- Closes the hub of a spraying drone from below and round its sides, against rain and hosing (IP56).
- Datum: the hub's axis, on the lower plate's underside; x to the tail, z up.
- The hub plates reach 163 mm in x and 172 mm in y. A soft gasket under the lid has its lower face at z = 56.
- Six 40 mm arm tubes leave at z = 25, every 60 degrees from the y axis. Round each, a fairing with a foot of 52 x 47 mm is bedded on the wall in sealant.
- Below, 20 mm legs pass at (±117, ±113), 28 mm rubber mounts at (±70, ±54), and leads up to 11 mm thick at x = ±130, y = ±7.5 and ±22.5. The leads are sealed into two rubber glands, 4 mm thick, under the lower plate.
- M3 standoffs end at z = -3, at (±152, 0), (±44, ±128), (-93, ±118) and (-79, ±118).
- The side walls carry a camera, two antennas and two switches.
- 100 a year; keep tooling cheap.

A shallow tub about 340 x 356 mm would need a large injection tool, which 100 a year can't repay. Vacuum forming needs one hollow tool, and it gives the outside the clean face for paint. I use ABS with a 2 mm wall. That is the mean: forming stretches the sheet to about 1.7 times its area, so it starts 3.5 mm thick, and the floor's edge comes out thinnest.

The tub is 62 mm deep. Its floor rests on the standoffs, and its rim presses 1 mm into the lid's gasket. The walls lean by 2 degrees to leave the tool, which still keeps them 2 mm clear of the lower plate. The floor's edge is rounded to 5 mm outside and 3 mm inside, so the bend ends level with the plate's underside.

All openings are drilled in a jig after trimming: 41 mm for the arms, 21 mm for the legs, 30 mm for the rubber mounts and 12 mm for the leads. The 3 mm between floor and plate leaves room for squeezed foam rings round legs and mounts. The lead glands are solid rubber, and at 4 mm they would bow the floor beside its screws: they must be cut from 3 mm sheet and bedded on the floor in silicone.

The fairings' tips clear the arm tubes by 0.1 mm all round, and a hose would drive water through. As drawn, that misses IP56: each tip needs a bead of sealant round its tube once the arm is clamped.

The model, in build123d:

```python
"""Hub shell. Here z runs up from the ground: the lower plate's underside, the brief's zero, is at z = 585."""

import functools
import math
from build123d import *

ARM_Z = 610
ARM_AZIMUTHS = (270, 330, 30, 90, 150, 210)
CLEAR = {3: 3.4, 4: 4.5, 5: 5.5, 6: 6.6}                 # clearance holes
SHELL_Z, SHELL_RIM, SHELL_T, SHELL_DRAFT, SHELL_EDGE = 580, 642, 2, 2, 5
LOBE_R = 178
HUB_QUARTER = [(169, 63, 8), (132, 127, 10), (118, 134, 12), (108, 131, 8), (62, 145, 8), (42, LOBE_R, 8)]      # corner and its radius
ARM_HOLE_D = 41
LEG_AT = (117, 113)
LEG_D = 20
SHELL_SCREWS = [(-152, 0), (152, 0), (-44, -128), (44, -128), (-44, 128), (44, 128)]
GLAND_X = 130
GLAND_HOLES = (-22.5, -7.5, 7.5, 22.5)
GLAND_HOLE_D = 11
CAMERA_Z = 620
CAMERA_SCREW = 14
CAMERA_LEAD_D = 6
ANTENNA_Z = 607
ANTENNA_AT = (0.36, 0.72)
SWITCH_Z, SWITCH_AT, BULKHEAD_D = 610, (0.5, 0.82), 6.2          # kill and arming switches
MAST_AT = (-86, -157)
MAST_SCREWS = [(MAST_AT[0] + x, -118) for x in (-7, 7)]
HEADER_SCREWS = [(x, -y) for x, y in MAST_SCREWS]
ISOLATORS, ISOLATOR_D = [(x, y) for x in (-70, 70) for y in (-54, 54)], 28
UP = (Align.CENTER, Align.CENTER, Align.MIN)
CUT = Mode.SUBTRACT


def rod(d, start, end, mode=Mode.ADD):
    """A cylinder from start to end."""
    way = Vector(end) - Vector(start)
    with Locations(Plane(origin=start, z_dir=way)):
        Cylinder(d / 2, way.length, align=UP, mode=mode)


def hole(d, at, way, depth):
    rod(d, at, Vector(at) + Vector(way) * depth, CUT)


def shifted(corners, by, closed):
    """Corners (x, y, radius) moved to their left by so much; the radii stay concentric."""
    out, n = [], len(corners)
    for k, (x, y, r) in enumerate(corners):
        here = Vector(x, y)
        ahead = Vector(*corners[(k + 1) % n][:2]) - here if closed or k < n - 1 else here - Vector(*corners[k - 1][:2])
        behind = here - Vector(*corners[k - 1][:2]) if closed or k else ahead
        a, b = behind.normalized(), ahead.normalized()
        p = here + Vector(-a.Y - b.Y, a.X + b.X) * (by / (1 + a.dot(b)))
        out.append((p.X, p.Y, r and max(r - math.copysign(1, a.cross(b).Z) * by, 0.5)))
    return out


def turn(before, here, after, r):
    """Start, middle and end of the arc that rounds a corner."""
    a, b = (here - before).normalized(), (after - here).normalized()
    half = math.radians(a.get_angle(b)) / 2
    return here - a * r * math.tan(half), here + (b - a).normalized() * (r / math.cos(half) - r), here + b * r * math.tan(half)


def chain(points, radii, closed):
    """Lines and arcs through the points."""
    n = len(points)
    arcs = [turn(points[k - 1], p, points[(k + 1) % n], r) if r else (p, p, p) for k, (p, r) in enumerate(zip(points, radii))]
    edges = []
    for k, arc in enumerate(arcs):
        if radii[k]:
            edges.append(Edge.make_three_point_arc(*arc))
        if (closed or k < n - 1) and (arcs[(k + 1) % n][0] - arc[2]).length > 1e-6:
            edges.append(Edge.make_line(arc[2], arcs[(k + 1) % n][0]))
    return Wire(edges)


def outline(corners, inset=0):
    """A face from anticlockwise corners (x, y) or (x, y, radius)."""
    corners = shifted([(*c, 0)[:3] for c in corners], inset, True)
    return Face(chain([Vector(x, y) for x, y, _ in corners], [r for *_, r in corners], True))


def fourfold(quarter):
    """The corners of an outline that is symmetric about both axes."""
    half = quarter + [(-x, y, r) for x, y, r in quarter[::-1]]
    return half + [(-x, -y, r) for x, y, r in half]


def polar(r, degrees):
    return r * math.cos(math.radians(degrees)), r * math.sin(math.radians(degrees))


HUB_PLAN = fourfold(HUB_QUARTER)
NOSE_WALL, ANTENNA_WALL, SWITCH_WALL = 11, 19, 3
LEG_FRAMES = [Pos(sx * LEG_AT[0], sy * LEG_AT[1], ARM_Z) * Rot(0, 0, a) for sx, sy, a in ((-1, -1, 210), (1, -1, 330), (1, 1, 30), (-1, 1, 150))]


def shell_inset(z):
    return (SHELL_RIM - z) * math.tan(math.radians(SHELL_DRAFT))


def on_wall(k, share, z):
    """A plane on the outside of the shell's wall k; its z points outward, its y up."""
    a, b = Vector(*HUB_PLAN[k][:2]), Vector(*HUB_PLAN[k + 1][:2])
    along = (b - a).normalized()
    out = Vector(along.Y, -along.X)
    return Plane(a + (b - a) * share - out * shell_inset(z) + Vector(0, 0, z), along, out - Vector(0, 0, math.tan(math.radians(SHELL_DRAFT))))


def plan_of(frames, points):
    """Where points of the given frames lie, seen from above."""
    return [tuple((f * Pos(*p)).position)[:2] for f in frames for p in points]


CAMERA_PLANE = on_wall(NOSE_WALL, 0.5, CAMERA_Z)
ANTENNA_PLANES = [on_wall(ANTENNA_WALL, s, ANTENNA_Z) for s in ANTENNA_AT]
SWITCH_PLANES = [on_wall(SWITCH_WALL, s, SWITCH_Z) for s in SWITCH_AT]
SHELL_STANDOFFS = SHELL_SCREWS + MAST_SCREWS + HEADER_SCREWS
LEG_HOLES = plan_of(LEG_FRAMES, [(0, 0)])
SHELL_HOLES = (      # diameter, a point on the outside, the way in
    [(ARM_HOLE_D, (*polar(LOBE_R + 2, a), ARM_Z), (*polar(-1, a), 0)) for a in ARM_AZIMUTHS]
    + [(d, (*p, SHELL_Z), (0, 0, 1)) for d, points in ((LEG_D + 1, LEG_HOLES), (ISOLATOR_D + 2, ISOLATORS), (CLEAR[3], SHELL_STANDOFFS),
                                                       (GLAND_HOLE_D + 1, [(s * GLAND_X, y) for s in (-1, 1) for y in GLAND_HOLES])) for p in points]
    + [(BULKHEAD_D, tuple(p.origin), tuple(-p.z_dir)) for p in ANTENNA_PLANES + SWITCH_PLANES]
    + [(d, tuple(CAMERA_PLANE.from_local_coords((x, 0, 0))), tuple(-CAMERA_PLANE.z_dir)) for d, x in ((CLEAR[3], -CAMERA_SCREW), (CAMERA_LEAD_D, 0), (CLEAR[3], CAMERA_SCREW))])


@functools.cache
def shell_body(wall, top=SHELL_RIM):
    """The hub's tub as a solid: its outside, or with wall the room inside it."""
    with BuildPart() as p:
        loft([Plane.XY.offset(z) * outline(HUB_PLAN, shell_inset(z) + wall) for z in (SHELL_Z + wall, top)], ruled=True)
        fillet(p.faces().sort_by(Axis.Z)[0].edges(), SHELL_EDGE - wall)
    return p.part


with BuildPart() as p:
    add(shell_body(0))
    add(shell_body(SHELL_T, SHELL_RIM + 1), mode=CUT)
    for d, at, way in SHELL_HOLES:
        hole(d, Vector(at) - Vector(way), way, 9)

result = p.part
```
